- Purpose: carries a standard tool plate in front of a robot's hollow flange, and brings it back to the same place after removal.
- Datum: the flange's face, measured outward.
- Flange: passage Ø55 H7, eight M4 threads on Ø80 (first at 22.5°), and a 4 mm dowel standing out on Ø80 at 0°.
- Tool plate: joint face at 53 mm, with a spigot Ø30 x 6 pointing back, eight M4 screws on Ø42 (first at 22.5°) and a reamed hole on Ø41 at 180°, which slips over a 4 mm dowel pressed into the adapter.
- A passage of at least 20 mm stays open for a tool's own lines.
- Wrist: with a bare flange it swings 180° each way. There the tool plate would strike the arm, so with the adapter on, the controller's limit is set to 135° each way.
- Load: 353 N sideways at the tool face, 65 mm out.
- Its weight comes off the robot's 12 kg payload.
- Coolant and swarf. 3,000 a year.

Weight decides the material. The part has about 130 cm³, which is 0.35 kg in aluminium and 1.0 kg in steel, and every gram comes off the payload. It is round throughout, so it is turned from 6061 bar, drilled and anodised.

A 96 mm foot, 9 mm thick, covers the 80 mm screw circle. A 50 mm neck rises from it, which leaves room round the screw heads for a key. The neck is just wide enough for the tool plate's threads on their 42 mm circle. At its foot the load gives 353 × 52 = 18 N m, or under 2 MPa, so strength has no say.

Each joint is located twice: by a spigot or recess for the centre, and by one dowel for the angle. The hole that slips over the flange's dowel is reamed 0.02 larger. A 24 mm bore runs right through.

CAD program (CadQuery, mm):

```python
"""Tool adapter. z runs outward from the wrist's centre, so the flange's face lies at z = 75."""

import math
import cadquery as cq

FLANGE_OUT = 75
SLIP = 0.04  # a spigot under its H7 bore; this part's has half of it
DOWEL_SLIP = 0.02  # the piece that goes on over a pressed dowel is reamed so much larger
PITCH = {3: 0.5, 4: 0.7, 5: 0.8, 6: 1, 8: 1.25, 10: 1.5, 12: 1.75, 16: 2, 20: 2.5}
TAP_DRILL = {3: 2.5, 4: 3.3, 5: 4.2, 6: 5, 8: 6.8, 10: 8.5, 12: 10.2, 16: 14}
CLEAR = {3: 3.4, 4: 4.5, 5: 5.5, 6: 6.6, 8: 9, 10: 11, 12: 13.5, 16: 18, 20: 22}
DRILL_POINT = math.tan(math.radians(20)) / 2  # of a 140 degree drill, for each mm of diameter


def turned(profile):
    """A solid of revolution about z, from corners (diameter, z)."""
    return (
        cq.Workplane("XZ")
        .polyline([(d / 2, z) for d, z in profile])
        .close()
        .revolve(360, (0, 0, 0), (0, 1, 0))
    )


def tapped(d, depth):
    drill, deep = TAP_DRILL[d], depth + 2 * PITCH[d]
    return turned([(0, -deep - drill * DRILL_POINT), (drill, -deep), (drill, -depth), (d, -depth), (d, 0.2), (0, 0.2)])


def reamed(d, depth):
    drill, deep = round(d) - 0.15, depth + 1
    return turned([(0, -deep - drill * DRILL_POINT), (drill, -deep), (d, -deep), (d, 0.2), (0, 0.2)])


WRIST_PASSAGE = 55
SCREW = 4
DOWEL = 4
ADAPTER_GRIP = 9
NECK_END = 128
TOOL_BORE = 24
PLATE_SPIGOT = 30
SPIGOT_L = 6
TOOL_ADAPTER = [(TOOL_BORE, FLANGE_OUT), (TOOL_BORE + 6, FLANGE_OUT - 3), (WRIST_PASSAGE - 1.2, FLANGE_OUT - 3), (WRIST_PASSAGE - SLIP / 2, FLANGE_OUT - 2.4), (WRIST_PASSAGE - SLIP / 2, FLANGE_OUT), (96, FLANGE_OUT),
                (96, FLANGE_OUT + ADAPTER_GRIP), (58, FLANGE_OUT + ADAPTER_GRIP), (50, FLANGE_OUT + ADAPTER_GRIP + 4), (50, NECK_END),
                (PLATE_SPIGOT + 1, NECK_END), (PLATE_SPIGOT, NECK_END - 0.5), (PLATE_SPIGOT, NECK_END - SPIGOT_L - 0.5), (TOOL_BORE, NECK_END - SPIGOT_L - 0.5)]

flange = cq.Workplane("XY", origin=(0, 0, FLANGE_OUT + ADAPTER_GRIP))
neck = cq.Workplane("XY", origin=(0, 0, NECK_END))

# tool screws and dowel hole, through the flange
piece = (
    turned(TOOL_ADAPTER)
    .copyWorkplane(flange)
    .polarArray(80 / 2, 22.5, 360, 8)
    .hole(CLEAR[SCREW])
    .copyWorkplane(flange)
    .pushPoints([(80 / 2, 0)])
    .hole(DOWEL + DOWEL_SLIP)
)

# plate screws
plate_screws = neck.polarArray(42 / 2, 22.5, 360, 8).eachpoint(tapped(SCREW, 11).val(), useLocalCoordinates=True)
piece = piece.cut(plate_screws)

# a spigot and a dowel in each joint bring the tool back to its place
piece = piece.cut(reamed(DOWEL, 5.5).translate((-41 / 2, 0, NECK_END)))

result = piece
```
